- Two of these close the ends of a servo motor's rotor, 4,000 a year. Metal is taken from them to balance it.
- Shaft: steel seat of 32.08 h5. The ring must not work loose on it at 140 °C and 3,000 rpm.
- Neighbours along the shaft: a rotor pack on one side, with magnets lying between 63 and 71 mm across. At the front end a 37 mm collar stands 5 mm from the pack.
- The finished rotor is slid through a 74 mm stator bore.
- The ring must not carry the magnets' field from pole to pole.
- No torque passes through it.

Steel would short the magnets' ends, so the ring is brass, which is non-magnetic and drills cleanly for balancing. It is turned from hollow bar.

Brass grows faster than the steel shaft, by about 0.035 mm on this bore at 140 °C. Bored 32 JS7, the ring starts 0.056 to 0.093 mm tight, so the loosest pair keeps about 0.02 mm.

The thickness is 5 mm, which fills the space between collar and pack. At 70 mm across, the ring covers nearly the whole end of the magnets and still passes the stator bore with 2 mm all round. It weighs about 130 g, most of it far from the axis, where a small drilling corrects most.

Both faces are alike and every edge has a 0.5 mm chamfer, so the same ring goes on either end, either way round.

The part in CadQuery (millimetres):

```python
"""Balance ring."""

import cadquery as cq

LEAD_IN = 0.5
ROTOR_BORE = 32
RING_D, RING_T = 70, 5

result = (
    cq.Workplane("XY")
    .circle(RING_D / 2)
    .circle(ROTOR_BORE / 2)
    .extrude(RING_T)
    .edges("%CIRCLE")
    .chamfer(LEAD_IN)
)
```
